This part closes the rear of a 25 mm air cylinder and takes in its air. Datum: the barrel's rear face.

Inside the barrel there is a plain 22.2 mm mouth, 1.6 mm deep, then 3 mm of M22 x 0.75 thread. The piston, 19.95 mm across, rests on the part 4.6 mm inside the datum, pushed there by a 20 N spring; its seal drags with about 10 N. It must start reliably at 4.9 bar. The highest pressure is 5.9 bar.

Behind, an air fitting screws in with an M5 stud, 6.5 mm long, and seals with a 7.5 mm washer on the part's end. A knock of 100 N can hit the fitting sideways, up to 8.6 mm beyond that end. There is room for 12 mm behind the datum.

Fitters remove the part with an ordinary spanner to change seals. We build 2,000 a year.

Starting the piston decides the inner face. If it sealed around a 4.2 mm port, 4.9 bar would push with only 7 N against some 30 N. A recess 16 mm wide and 1 mm deep raises that to 98 N.

The part is turned from C45, spigot and thread first, then the neck and port. The hexagon is milled last, 12 mm across flats for a common spanner, and the whole is nickel plated.

Under the 25 mm rim a 20.6 mm groove leaves 0.8 mm to the mouth, so a 1 mm O-ring is squeezed by 20%. The thread carries only 387 mm² x 0.59 MPa = 228 N, so 3 mm of it is ample.

The neck is 7.6 mm across, enough for the washer. The knock puts 100 N x 13.2 mm on it where it meets the hexagon, about 38 MPa. The M5 thread is 8.5 mm deep, and the part ends 9.3 mm behind the barrel.

The model, in build123d:

```python
"""Rear cap."""

from build123d import *

BARREL_D = 25
CAP_THREAD = 22
CAP_THREAD_L = 3
MOUTH_L = 1.6
EDGE, SEAM, THREAD_CHAMFER = 0.3, 0.2, 0.5  # chamfers
RIM_L, HEX_AF, HEX_L, HEX_CORNER_D, NECK_D, NECK_L = 1.5, 12, 3.2, 13.6, 7.6, 4.6
SPIGOT_L = MOUTH_L + CAP_THREAD_L
CAP_GROOVE_D = 20.6
RECESS_D, RECESS_L = 16, 1  # lets the air reach the piston at rest
PORT_THREAD = 5
PORT_L = 8.5
PORT_DRILL = 4.2
PORT_MOUTH = 5.2
CAP_L = RIM_L + HEX_L + NECK_L


def half_section(*corners):
    """Half the section of a turned piece, from its corners as (x, diameter)."""
    with BuildSketch(mode=Mode.PRIVATE) as section:
        with BuildLine():
            Polyline(*[(x, d / 2) for x, d in corners], close=True)
        make_face()
    return section.sketch


def rim(piece, x, d):
    """The round edge of that diameter at x."""
    return piece.edges().filter_by(GeomType.CIRCLE).filter_by(lambda e: abs(e.arc_center.X - x) < 1e-3 and abs(2 * e.radius - d) < 1e-3)


with BuildPart() as cap:
    revolve(half_section((-SPIGOT_L, RECESS_D), (-SPIGOT_L, CAP_THREAD), (-MOUTH_L, CAP_THREAD), (-MOUTH_L, CAP_GROOVE_D), (0, CAP_GROOVE_D),
                         (0, BARREL_D), (RIM_L, BARREL_D), (RIM_L, HEX_CORNER_D), (RIM_L + HEX_L, HEX_CORNER_D), (RIM_L + HEX_L, NECK_D),
                         (CAP_L, NECK_D), (CAP_L, PORT_THREAD), (CAP_L - PORT_L, PORT_THREAD), (CAP_L - PORT_L, PORT_DRILL),
                         (RECESS_L - SPIGOT_L, PORT_DRILL), (RECESS_L - SPIGOT_L, RECESS_D)), Axis.X)
    chamfer(rim(cap, -SPIGOT_L, CAP_THREAD), THREAD_CHAMFER)
    chamfer(rim(cap, 0, BARREL_D) + rim(cap, RIM_L, BARREL_D) + rim(cap, CAP_L, NECK_D), SEAM)
    chamfer(rim(cap, RIM_L + HEX_L, HEX_CORNER_D), EDGE)
    chamfer(rim(cap, CAP_L, PORT_THREAD), (PORT_MOUTH - PORT_THREAD) / 2)
    with BuildSketch(Plane.YZ.offset(RIM_L)):
        Circle(HEX_CORNER_D)
        RegularPolygon(HEX_AF / 2, 6, major_radius=False, mode=Mode.SUBTRACT)
    extrude(amount=HEX_L, mode=Mode.SUBTRACT)

result = cap.part
```
